A lint collector under a sewing machine needs its left wall, the one with both hose connections. The rest of the box is stainless sheet, 1.5 mm thick: a floor and a three-sided wrap. The open side is 192 mm wide and reaches from the floor's top, at 1.5 mm, to the rim at 190 mm. Heights are from the shelf, and widths from the wall's middle, positive to the rear.

Two stubs of 45 mm tube pass through, at -22 mm, 150 mm high, and at +62 mm, 140 mm high. With hose and clip each needs 54 mm, and the clip's screw, turned down, reaches 34 mm below the tube's middle. The lid's skirt comes down outside to 178 mm, and its seal presses on the wall from 179 to 189 mm.

The box runs at up to 10 kPa below the room. It must be airtight. 300 a year.

The wall has to be airtight with the box and with two tubes, so it is stainless 304 like its neighbours, welded to the box along its lower and both upright edges and to each tube all round. At 1.5 mm it matches their thickness, which keeps the thin welds even.

It is one flat plate of 192 x 188.5 mm that covers the ends of the wrap and stands on the floor. Laser cutting makes outline and holes together, so the holes sit true to the edges.

The holes are 45.3 mm, a slip fit for 45 mm tube that a weld can close. The higher one ends at 172.7 mm, and its hose and clip reach 177 mm, just under the lid's skirt. The seal therefore meets plain, flat sheet along its whole length.

If all edges were held, 10 kPa would give about 0.31 x 0.01 x 188.5²/1.5² = 49 MPa. But the top edge is free: the lid's seal presses from outside, and the suction draws the wall inward, away from it. Taken as a strip held at its two ends, the edge sees about 0.5 x 0.01 x 192²/1.5² = 82 MPa, still well below the 205 MPa or so at which 304 yields. It draws in by about 0.01 x 192⁴/(32 x 193 000 x 1.5³) = 0.65 mm, and the seal must follow it, so bulging there is to be tested.

The model, in FreeCAD:

```python
"""Scrap port side."""

import FreeCAD as App
import Part
from FreeCAD import Vector

RIGHT = Vector(1, 0, 0)
SHEET = 1.5

DUCT = 45
SCRAP_SIZE = (142, 192, 190)
SCRAP_PORTS = [(-22, 150), (62, 140)]

w, d, h = (SCRAP_SIZE[0] / 2, SCRAP_SIZE[1] / 2, SCRAP_SIZE[2])
part = Part.makeBox(SHEET, 2 * d, h - SHEET, Vector(-w, -d, SHEET))
for y, z in SCRAP_PORTS:
    part = part.cut(Part.makeCylinder((DUCT + 0.3) / 2, SHEET, Vector(-w, y, z), RIGHT))

result = part
Part.show(result)
```
